- Keeps the mains side of an open-frame power supply apart from the earthed steel floor below it.
- Datum: middle of the supply, on the floor; mm.
- Supply board: 76.2 × 50.8, its underside 6.5 above the floor, with cut leads pointing down.
- Four steel posts, 4.2 across, at (±34.95, ±22.25), are already pressed into the floor when this part goes in from above.
- A second supply with the same part stands 59 away across the width. On the other side, a wall may be as near as 33.2 from the middle.
- Air around it reaches about 75 °C. It must not feed a flame.
- Two in each unit, 4,000 a year.

A sheet lying on the floor is enough, since the posts already hold the board clear. Flame-retardant polycarbonate film, 0.5 mm thick, leaves 6 mm of air under the board. It is self-adhesive, so it stays flat, and the posts locate it.

It measures 92 × 57 mm and extends past the board by 7.9 mm at each end and 3.1 mm at each side. A bent lead near the edge therefore still faces film. The width leaves 2 mm to the neighbouring sheet and 4.7 mm to the wall.

The four holes are 4.6 mm, which gives 0.2 mm all round the posts. At least 3.9 mm of film remains between hole and edge, wide enough for a steel-rule die to cut cleanly. Corners have a 3 mm radius, so they are less likely to lift.

The model, in OpenSCAD:

```openscad
// Insulator.

$fn = 96;

supply_holes = [for (a = [-1, 1], b = [-1, 1]) [a * 69.9 / 2, b * 44.5 / 2]];
film_l = 92;
film_w = 57;
film_t = 0.5;
film_r = 3;
film_hole = 4.6;
eps = 0.01;

module film_outline() {
    offset(r = film_r)
        square([film_l - 2 * film_r, film_w - 2 * film_r], center = true);
}

module insulator() {
    difference() {
        linear_extrude(height = film_t)
            film_outline();

        for (p = supply_holes)
            translate([p[0], p[1], -eps])
                cylinder(d = film_hole, h = film_t + 2 * eps);
    }
}

insulator();
```
